In a measuring stand, one knob locks a 9.95 mm round arm to a slit clamp. A draw bolt pulls the arm toward the clamp, and the part wanted here passes that pull on to the clamp's cheek.

Measured from the cheek, along the bolt's axis:

- The arm crosses the axis at right angles, centred at 10.5 mm when tight.
- The bolt's head is 12.9 mm in diameter and runs from 1.5 to 21.5 mm. Its own cross hole is 10.2 mm, centred at 10.375 mm.
- The cheek is flat, 16 mm high with 0.5 mm chamfers, and has a 6.6 mm bolt hole. On one side it ends 7.5 mm from the bolt's axis, at an edge rounded to 0.8 mm.

The pull reaches 2,500 N. The joint must then resist 2.3 N m about the bolt's axis. Loosened, the arm must slide and turn, and the part must swivel on the cheek. It lives among oil and chips. Yearly need: 10,000.

The part has to surround the bolt's head, push on the cheek and let the arm through, so it is a tube with a cross hole. I use 42CrMo4 tube, reamed, cross-drilled, tumbled and blackened.

The 13 mm bore clears the head by 0.1 mm. A 16 mm outside gives a 1.5 mm wall and a mean friction radius of 7.25 mm. At friction 0.15, 2,500 N holds 2,500 x 0.15 x 7.25 = 2.7 N m, above the 2.3 asked. The ring overhangs the cheek's end by 0.5 mm and its chamfers too, but even at the bore's radius of 6.5 mm the pull would hold 2,500 x 0.15 x 6.5 = 2.4 N m.

The cross hole is 10.2 mm and centred at 10.625 mm, 0.25 mm farther out than the bolt's. The arm therefore bears on the near side of this hole and the far side of the bolt's, and the pull squeezes it between them. Bearing pressure is about 2,500 / (2 x 1.5 x 9.95) = 84 MPa.

The length of 21.5 mm ends level with the bolt's head, and the outer rim is bevelled.

The model, in FreeCAD:

```python
"""Arm sleeve."""

import FreeCAD as App
import Part
from FreeCAD import Vector

PLAY = 0.05  # clearance of sliding and clamped seats
ROD_D = 10
SLEEVE_D = 16
SLEEVE_BORE = 13
ARM_SLEEVE_L = 21.5
ARM_AT = 10.5
HOLE_PLAY = 0.2


def sleeve_outline(length):
    return [(SLEEVE_D / 2, 0), (SLEEVE_D / 2, length - 1), (SLEEVE_D / 2 - 0.8, length)]


ARM_SLEEVE = sleeve_outline(ARM_SLEEVE_L)


def turned(outline, bore):
    profile = [(bore / 2, outline[0][1]), *outline, (bore / 2, outline[-1][1])]
    points = [Vector(r, 0, z) for r, z in profile]
    face = Part.Face(Part.makePolygon(points + points[:1]))
    return face.revolve(Vector(0, 0, 0), Vector(0, 0, 1), 360)


def cross_holes(at, d, side):
    """Bolt and sleeve bear on opposite sides of what lies in their holes."""
    return at + side * (HOLE_PLAY + PLAY) / 2, d + HOLE_PLAY


ARM_SLEEVE_HOLE = cross_holes(ARM_AT, ROD_D, 1)
blank = turned(ARM_SLEEVE, SLEEVE_BORE)
hole = ARM_SLEEVE_HOLE

result = blank.cut(
    Part.makeCylinder(
        hole[1] / 2, 2 * SLEEVE_D, Vector(-SLEEVE_D, 0, hole[0]), Vector(1, 0, 0)
    )
)
Part.show(result)
```
